- Closes the belt case on the side of a robot's wrist and holds the outer ends of two shafts.
- Datum: the joint face on the wrist housing; depths run outward.
- The shafts lie 272 mm apart. Each ends in a ball bearing, 28 mm outside and 7 wide, at 18 to 25 mm depth. Their inner bearings sit in the housing, so all four must line up. Shims picked at assembly move one shaft, with its outer bearing, up to 0.3 mm in or out.
- The housing's joint face has an outline of 84 mm radius round one shaft and 88 round the other; its belt room has 64 and 66.
- Pulleys reach 15.8 mm depth. Midway, 29.5 mm below the shafts' line, a screw head reaches 21.8 mm.
- Belt pull: 480 N at peak, plus tension.
- Dust, splashes and knocks from fixtures.
- 400 a year.

This is a bearing carrier as much as a lid, so it is a stiff A356 sand casting. It stands 32 mm high, with an 8 mm roof whose inside lies at 24 mm depth and clears the idler's screw head by 2.2 mm.

A boss on the roof surrounds each bearing seat. The seats are 28.02 mm, so the bearings, already on their shafts, slide in as the cover goes on. Behind each is a shallow relief for the shaft's end.

The seats run to 25.5 mm depth, 0.5 mm past the bearings. With floors at 25 mm, right behind the rings, a shaft shimmed 0.3 mm outward would meet its floor before the joint closes; this depth leaves it 0.2 mm free. Both seats are cut alike, which gives the other shaft 0.5 mm of end play toward the cover. The reliefs reach 26.5 mm.

Alignment comes from two 6 mm dowels. Their holes, the seats and the joint face are cut in one set-up.

The rim is about 20 mm thick, which gives fourteen M6 screws a wide joint to seal. Their heads sit in cast pockets with 13 mm of metal beneath, out of the way of knocks; only the floors are spot-faced. The outside has 4° of draft and a 14 mm rounded edge.

The part in CadQuery (millimetres):

```python
"""Wrist cover. The joint face lies at y = -122 and depths run toward -Y; the shafts lie along Y at x = 0 and x = -272, and Z is up."""

import math
import cadquery as cq

STOCK = 3
LEAD = 0.5
EDGE = 0.5
TIGHT = 0.02
CLEAR = {6: 6.6}
COUNTERBORE = {6: 11}
BEVEL_X = -272
CHEEK_OUT = -122
COVER = 32
SHAFT_TO = 147


def on_y(y):
    """A workplane across Y that looks to -Y. Its own x is X and its y is Z."""
    return cq.Workplane("XZ", origin=(0, y, 0))


def polar(r, angle, x=0, y=0):
    return x + r * math.cos(math.radians(angle)), y + r * math.sin(math.radians(angle))


def looped(y, radii, grow=0):
    """A wire that runs round a circle on each shaft."""
    p, q = (r + grow for r in radii)
    c = (q - p) / BEVEL_X
    s = math.sqrt(1 - c * c)
    return (
        on_y(y)
        .moveTo(BEVEL_X + p * c, p * s)
        .threePointArc((BEVEL_X - p, 0), (BEVEL_X + p * c, -p * s))
        .lineTo(q * c, -q * s)
        .threePointArc((q, 0), (q * c, q * s))
        .close()
        .val()
    )


def drafted(radii, z0, z1, draft):
    """A solid round both shafts between two depths; the radii hold at the raw joint face, depth 0."""
    slope = math.tan(math.radians(draft))
    wires = [looped(CHEEK_OUT + STOCK - z, radii, -z * slope) for z in (z0, z1)]
    return cq.Workplane(obj=cq.Solid.makeLoft(wires, True))


def placed(tool, y, spots):
    """Copies of a tool, its own z toward -Y, at spots (x, z)."""
    return on_y(y).pushPoints(spots).eachpoint(lambda loc: tool.moved(loc), True)


def bore(d, depth, point=0):
    """A tool for a hole with a lead at its mouth."""
    profile = [(0, 0), (d / 2 + LEAD, 0), (d / 2, LEAD), (d / 2, depth), (0, depth + point)]
    return cq.Workplane("XZ").polyline(profile).close().revolve(360, (0, 0), (0, 1)).val()


CHEEK_LINE, BELT_CASE = (84, 88), (64, 66)
SHAFTS = [(BEVEL_X, 0), (0, 0)]
COVER_SCREWS, COVER_POCKETS = (
    [
        *[polar(r, a) for a in (-50, 0, 50)],
        *[polar(r - 4, a, BEVEL_X) for a in (130, 180, 230)],
        *[(x, side * (r - 4 * x / BEVEL_X)) for x in (-20, -100, -180, -255) for side in (-1, 1)],
    ]
    for r in (78, 82)
)
COVER_PINS, COVER_SEAT = [(-60, 77), (-218, -75)], 13

# The solid lid, with a pocket for each screw
cover = drafted(CHEEK_LINE, STOCK, COVER + STOCK, 4)
cover = cover.faces("<Y").edges().fillet(14)
cover = cover.faces(">Y").edges().chamfer(EDGE)  # edge of the joint face
pocket = cq.Solid.makeCone(10, 10.7, COVER - COVER_SEAT - 1)
cover = cover.cut(placed(pocket, CHEEK_OUT - COVER_SEAT - 2, COVER_POCKETS))

# The core leaves the hollow and the bearings' bosses
boss = cq.Solid.makeCone(23, 25, 11)
core = drafted(BELT_CASE, 0, COVER - 5, 3).cut(placed(boss, 7 - SHAFT_TO, SHAFTS))
cover = cover.cut(core)

# bearing seats: 0.5 deeper than the bearings are wide, for a shimmed shaft
cover = cover.cut(placed(bore(28 + TIGHT, 7.5), 7 - SHAFT_TO, SHAFTS))

# shaft reliefs
cover = cover.cut(on_y(-SHAFT_TO).pushPoints(SHAFTS).circle(24 / 2).extrude(1.5))

# screw holes
cover = cover.cut(on_y(CHEEK_OUT).pushPoints(COVER_SCREWS).circle(CLEAR[6] / 2).extrude(COVER))

# pins
cover = cover.cut(placed(bore(6, 9 + 2, 0.18 * 6), CHEEK_OUT, COVER_PINS))

# screw faces
cover = cover.cut(
    on_y(CHEEK_OUT - COVER_SEAT).pushPoints(COVER_SCREWS).circle(COUNTERBORE[6] / 2).extrude(2.5)
)

result = cover
```
